Three leads leave a motor cover through its side wall, and should then run along the wall and not stick out from it. Please design the seal that turns and guides them.

From the centre of the opening: it is 20 mm along the cover and 18 mm across, with 2.5 mm corners, in a plastic wall 1.8 mm thick. The leads are 4, 3 and 4 mm in diameter, side by side at 5, 0 and -5 mm across. They come from inside and must leave along the cover, at one end of the 20 mm length.

The air outside carries cardboard dust and the odd trace of oil; inside it is about 80 °C. The leads do not move in use. The leads end in plugs that do not pass through the part's holes. For service, the part must fold inward through the opening by hand, still on its leads, and the plugs follow, so that the cover comes off. The yearly need is 6,000.

NBR stands oil and 80 °C, and is soft enough to fold through the opening.

The part is a hollow hood, 24 by 22 mm, that overlaps the opening by 2 mm all round and stands 7.5 mm high. That gives the leads room to turn. They leave through one end wall, 3.7 mm above the cover.

The lead holes are 0.4 mm under size, at 3.6, 2.6 and 3.6 mm, so the rubber grips and seals each lead. About 1.9 mm of rubber stays between them.

The groove for the wall is 1.6 mm wide and squeezes it by 0.2 mm. Inside the cover a lip overlaps by only 1 mm and tapers, so the grommet pushes in from outside. For service the hood must go in too. Stood on end, the grommet is 22 mm wide and 10.5 mm deep; with its width turned along the opening's 20 mm, the rubber has to give 2 mm. The hood's roof is 1.4 mm thick.

The model, in FreeCAD:

```python
"""Grommet."""

import math

import FreeCAD as App
import Part
from FreeCAD import Vector

COVER_WALL = 1.8
GROMMET_L = 24
GROMMET_W = 22
GROMMET_H = 7.5
GROMMET_LAP = 2
LEAD_OUT, LEADS = 3.7, {"encoder": (4, 5), "brake": (3, 0), "motor": (4, -5)}  # diameter, and place across from the opening's centre, toward -y
LEAD_SQUEEZE, WALL_SQUEEZE = 0.4, 0.2  # the grommet's holes and groove are so much under size


def rounded_rectangle(length, width, radius, z):
    x, y = length / 2 - radius, width / 2 - radius
    corners = [(x, y, 0), (-x, y, 90), (-x, -y, 180), (x, -y, 270)]
    arcs = [Part.makeCircle(radius, Vector(cx, cy, z), Vector(0, 0, 1), a, a + 90) for cx, cy, a in corners]
    edges = []
    for arc, following in zip(arcs, arcs[1:] + arcs[:1]):
        edges += [arc, Part.makeLine(arc.Vertexes[-1].Point, following.Vertexes[0].Point)]
    return Part.Wire(edges)


def tapered_block(length, width, radius, z, height, taper):
    """A rounded block that narrows by the taper angle from z to z + height."""
    inset = abs(height) * math.tan(math.radians(taper))
    start = rounded_rectangle(length, width, radius, z)
    end = rounded_rectangle(length - 2 * inset, width - 2 * inset, radius - inset, z + height)
    return Part.makeLoft([start, end], True, True)


def grommet_skin():
    """A rubber hood that turns the leads along the cover and seals round them; its groove grips the cover's wall."""
    hood = tapered_block(GROMMET_L, GROMMET_W, 3, 0, GROMMET_H, 3)
    hood = hood.makeFillet(1.2, [e for e in hood.Edges if abs(e.CenterOfMass.z - GROMMET_H) < 1e-4])
    groove_z = WALL_SQUEEZE - COVER_WALL
    groove = Part.Face(
        rounded_rectangle(GROMMET_L - 2 * GROMMET_LAP, GROMMET_W - 2 * GROMMET_LAP, 2.5, groove_z)
    ).extrude(Vector(0, 0, -groove_z))
    lip = tapered_block(GROMMET_L - GROMMET_LAP, GROMMET_W - GROMMET_LAP, 3, groove_z, -1.4, 25)
    return hood.fuse(groove).fuse(lip).removeSplitter()


def lead_holes(reach):
    return [
        Part.makeCylinder((d - LEAD_SQUEEZE) / 2, reach, Vector(GROMMET_L / 2 - 5, -level, LEAD_OUT), Vector(1, 0, 0))
        for d, level in LEADS.values()
    ]


grommet = grommet_skin()
grommet = grommet.cut(tapered_block(GROMMET_L - 6.6, GROMMET_W - 6.6, 1, -4, 4 + GROMMET_H - 1.4, 1))
for pin in lead_holes(6):
    grommet = grommet.cut(pin)

result = grommet.removeSplitter()
Part.show(result)
```
